- Couples a robot's drive wheel to its axle, so that the wheel comes off without disturbing the bearings.
- Datum: the inner face, z = 0, which is clamped against a 20 mm spacer. A fixed housing, 46 mm across, ends 1 mm behind it.
- Axle: 14.98 mm in diameter, ending at z = 17.5, with a parallel key 5 × 5 × 14 that stands 2 mm out.
- An end washer, 25 mm across, clamps the outer face at z = 18 with about 7 kN.
- Wheel disc: 2.5 mm thick, its inner face at z = 10, bore 32, five 5.5 mm holes on a 46 mm circle.
- Torque: 12 N m at peak, both ways.
- Wet roads and grit. 80 a year.

Wheel and axle both have to run true to one bore, so the hub is turned from 6061 bar with pilot, flange and bore in one chucking.

The flange is 58 mm across and 10 thick. That carries the 46 mm screw circle, and gives the M5 threads two diameters of aluminium. Beyond it, a 31.96 mm pilot centres the disc's 32 mm bore, so the screws only clamp.

The bore is 15 mm for a sliding fit, with a 5 mm keyway broached right through. At 12 N m the key pushes with 12 / 0.0075 = 1,600 N on about 2 × 9 mm of flank, or 89 MPa, which the alloy bears well. Small chamfers at the bore's ends lead the axle in.

The model, in build123d:

```python
"""Hub."""

import math
from build123d import *

LEAD_IN = 0.5
BEARING_BORE = 15
SPIGOT_PLAY = 0.04
HUB_KEY = (5, 3, 2.3)
HUB_D, HUB_FLANGE, HUB_PILOT, HUB_L, HUB_PCD, HUB_SCREWS = 58, 10, 32, 18, 46, 5


def half_section(corners):
    """Half section of a round piece about z, from corners (diameter, z) or (diameter, z, chamfer)."""
    with BuildSketch() as section:
        Polygon(*[(c[0] / 2, c[1]) for c in corners], align=None)
        for d, z, size in (c for c in corners if len(c) == 3):
            chamfer(section.vertices().sort_by_distance((d / 2, z, 0))[0], size)
    return Plane.XZ * section.sketch


def bolt_circle(pcd, count=4, start=45):
    return [(pcd / 2 * math.cos(a), pcd / 2 * math.sin(a)) for a in (math.radians(start + 360 * k / count) for k in range(count))]


pilot = HUB_PILOT - SPIGOT_PLAY
with BuildPart() as hub:
    revolve(half_section([(BEARING_BORE, 0, LEAD_IN), (HUB_D, 0, LEAD_IN), (HUB_D, HUB_FLANGE, LEAD_IN), (pilot, HUB_FLANGE),
                          (pilot, HUB_L, LEAD_IN), (BEARING_BORE, HUB_L, LEAD_IN)]), Axis.Z)
    Box(BEARING_BORE / 2 + HUB_KEY[2], HUB_KEY[0], HUB_L, align=(Align.MIN, Align.CENTER, Align.MIN), mode=Mode.SUBTRACT)
    with Locations(*bolt_circle(HUB_PCD, HUB_SCREWS, 0)):
        Hole(5 / 2)  # M5

result = hub.part
```
